A sculpture's prosthetic leg needs its shin, one a year. It joins a clamp under the knee to an adapter above the ankle, both made for the trade's 30 mm tube.

Measure down from the seat in the upper clamp. The flange of an internal core, 2 mm thick, lies on that seat, and the shin butts against it. The clamp covers the first 27 mm. The lower adapter's seat is 369 mm down and its bonded sleeve covers the last 35 mm.

The core is 25.7 mm across. A lever for the air drive is fixed behind the shin with two M5 bolts, which pass front to back through shin and core, 46 and 98 mm down. The core takes their clamping force.

When the drive is forced back, bending at the upper bolt reaches 40 Nm, front to back. The shin moves with every squat and the drive is weak, so it should be light. Indoors, painted.

Outside diameter and core leave one real choice, the wall and what it is made of. The core bonds inside, so I take a 26 mm bore: 0.15 mm of glue gap all round and a 2 mm wall.

The bolts pass through the front and back of the tube, where bending is greatest. With two 5.5 mm holes taken out, 868 mm³ of section modulus remains, and 40 Nm gives 46 MPa before the notch. 6061-T6 carries that easily without help from the core. It weighs 0.17 kg where steel of the same size would weigh 0.5 kg.

The tube is sawn to 367 mm, the distance between the seats less the core's flange. Since it starts below that flange, its holes are drilled 44 and 96 mm from its own upper end, straight through both walls.

The part in FreeCAD (millimetres):

```python
"""Right shin tube. Its origin is its own upper end, 2 mm below the seat in the upper clamp; it hangs along -z."""

import FreeCAD as App
import Part
from FreeCAD import Vector

SHIN_D, SHIN_WALL = 30, 2
SHIN_BOLTS_Z = (-46, -98)  # from the seat in the upper clamp
CORE_FLANGE_T = 2
TUBE_SEAT_Z = 16
LOCK_LOW = -17
CLEARANCE = {4: 4.5, 5: 5.5, 6: 6.6, 8: 9}

shin_l, plug_z = 451, 33
tube_top = LOCK_LOW - TUBE_SEAT_Z - CORE_FLANGE_T
tube_l = shin_l - plug_z - TUBE_SEAT_Z + tube_top

tube = Part.makeCylinder(SHIN_D / 2, tube_l, Vector(0, 0, -tube_l))
tube = tube.cut(Part.makeCylinder(SHIN_D / 2 - SHIN_WALL, tube_l + 2, Vector(0, 0, -tube_l - 1)))
for z in SHIN_BOLTS_Z:
    tube = tube.cut(Part.makeCylinder(CLEARANCE[5] / 2, 2 * SHIN_D, Vector(0, -SHIN_D, z + CORE_FLANGE_T), Vector(0, 1, 0)))

result = tube
Part.show(result)
```
